Carrying a toy quadcopter's rotor, this upright shaft turns at 15,200 rpm. Heights count from the motor's axis, which crosses it. Two sintered bushes of 1.5 mm bore sit from −4.03 to −2.03 and from 3.42 to 5.42 mm; the upper one is already in place when the shaft goes in from below. A nylon gear with a 1.5 mm bore sits between them, from −2.0 to 2.8 mm. Above, a plastic rotor hub with a blind 1.32 mm bore starts at 6.8 mm and ends at 9.8 mm. The rotor pulls up with 0.35 N and takes at most 3.3 mN m. The gear must not climb the shaft, and end float must stay small. The yearly need is 800,000.

Everything above the upper bush has to pass through it, so the shaft steps down toward the top. At 800,000 a year it is headed from stainless wire and its knurls are rolled, with no cutting of steps.

The journals are 1.46 mm, which leaves 0.04 mm of play in the stock bushes. Between them the gear's seat is knurled to 1.58 mm, 0.08 mm over the gear's bore. The hub's seat is knurled to 1.4 mm: it slips through the upper bush and still grips the 1.32 mm bore. There the torsion is 16 × 3.3 / (π × 1.4³) = 6 MPa, so the drive's torque is no issue.

A collar, 2.5 mm across and 0.5 mm high, stops the gear at 2.8 mm when it is pressed on. Its upper face bears the lift against the upper bush, 0.12 mm above it; with the 0.03 mm between the gear and the lower bush, the end float is 0.15 mm. The foot ends at −3.6 mm, inside the lower bush.

The part in CadQuery (millimetres):

```python
"""Rotor shaft."""

import cadquery as cq

TIGHT = 0.08  # interference on the diameter, over the crests of a knurl
GEAR_TOP = 2.8
SHAFT_D, SHAFT_FOOT, SHAFT_TOP = 1.5, -3.6, 9.8
JOURNAL_PLAY = 0.04  # on the diameter; it comes off the shaft, for the bushes have their stock bore
COLLAR_D, COLLAR_TOP = 2.5, 3.3  # the gear is pressed up to it, and it bears the rotor's lift
GEAR_KNURL = (-1.6, 2.4)
HUB_KNURL_D = 1.4
HUB_FOOT = 6.8


def turned(corners):
    """A half section (radius, z), revolved about z."""
    return cq.Workplane("XZ").polyline(corners).close().revolve(360, (0, 0), (0, 1))


def shaft_profile():
    """Half section (radius, z); the knurls are drawn plain, over their crests."""
    plain, gear, hub = (SHAFT_D - JOURNAL_PLAY) / 2, (SHAFT_D + TIGHT) / 2, HUB_KNURL_D / 2
    return [(0, SHAFT_FOOT), (plain - 0.15, SHAFT_FOOT), (plain, SHAFT_FOOT + 0.15), (plain, GEAR_KNURL[0] - 0.1), (gear, GEAR_KNURL[0]), (gear, GEAR_TOP),
            (COLLAR_D / 2, GEAR_TOP), (COLLAR_D / 2, COLLAR_TOP), (plain, COLLAR_TOP), (plain, HUB_FOOT - 0.1), (hub, HUB_FOOT), (hub, SHAFT_TOP - 0.3), (hub - 0.15, SHAFT_TOP), (0, SHAFT_TOP)]


result = turned(shaft_profile())
```
